- Keeps dirt and knocks off the pins of a motor's power connector, from the factory until the cable is plugged in, then is thrown away. 20,000 a year.
- Connector: a round metal barrel, 34.9 mm over its fine outside thread and 19.8 mm long, with a 0.8 mm chamfer at its mouth. A 41.3 mm square flange lies at its foot.
- It goes on and comes off by hand, without tools or turning, and must not shake off in transport.
- It should catch the eye, so that nobody leaves it on by mistake.
- Indoor storage and road transport; no load but handling.

A push-on cap needs a material that stretches and grips without marking the thread. LDPE does, and it moulds quickly and cheaply for a part that is thrown away. It is coloured red to be seen.

The bore is 34.5 mm at the closed end, 0.4 mm under the barrel, a stretch of about 1.2%. With 0.6 degrees of draft it opens to 34.8 mm at its mouth. It therefore starts easily over the barrel's chamfer and tightens as it goes on.

The skirt is 13.5 mm long and leaves about 6 mm of barrel free above the flange. Its wall is 1.1 to 1.4 mm, thin enough to give. The closed end is 1.5 mm thick and stands out in a rim of about 1.6 mm, which fingers can pull on.

The mould parts under that rim and the core forms the skirt, so no slide is needed.

The part in build123d (millimetres):

```python
"""Power cap."""

from math import radians, tan
from build123d import *

CAP_L, CAP_TOP, CAP_WALL, CAP_RIM, CAP_STRETCH = 15, 1.5, 1.25, 1.7, 0.011  # the stretch is a share of the barrel's diameter
POWER = dict(flange=41.3, t=3.2, holes=31.75, barrel=34.9, length=19.8, back=31.7, behind=8)  # MS3102E22-22P, 1-3/8-18 UNEF
DRAFT = 1.5


def lean(depth, angle=DRAFT):
    return depth * tan(radians(angle))


def half_section(points, rounds=None):
    """A face in the XZ plane through (radius, height) points; rounds: {index of a corner: radius}."""
    with BuildSketch(Plane.XZ) as sketch:
        with BuildLine():
            Polyline(*points, close=True)
        make_face()
        for k, r in (rounds or {}).items():
            fillet(sketch.vertices().sort_by_distance((*points[k], 0))[0], r)
    return sketch.sketch


def cap_outline(shell, length):
    r = round(shell["barrel"] * (1 - CAP_STRETCH), 1) / 2
    slope = lean(length - CAP_TOP, 0.6)
    return [(0, 0), (r, 0), (r + slope, CAP_TOP - length), (r + CAP_WALL, CAP_TOP - length), (r + CAP_WALL + slope, 0),
            (r + CAP_WALL + CAP_RIM, 0), (r + CAP_WALL + CAP_RIM - 0.1, CAP_TOP), (0, CAP_TOP)]


shell = POWER
length = CAP_L

with BuildPart() as cap:
    revolve(half_section(cap_outline(shell, length), {6: 0.7}), Axis.Z)

result = cap.part
```
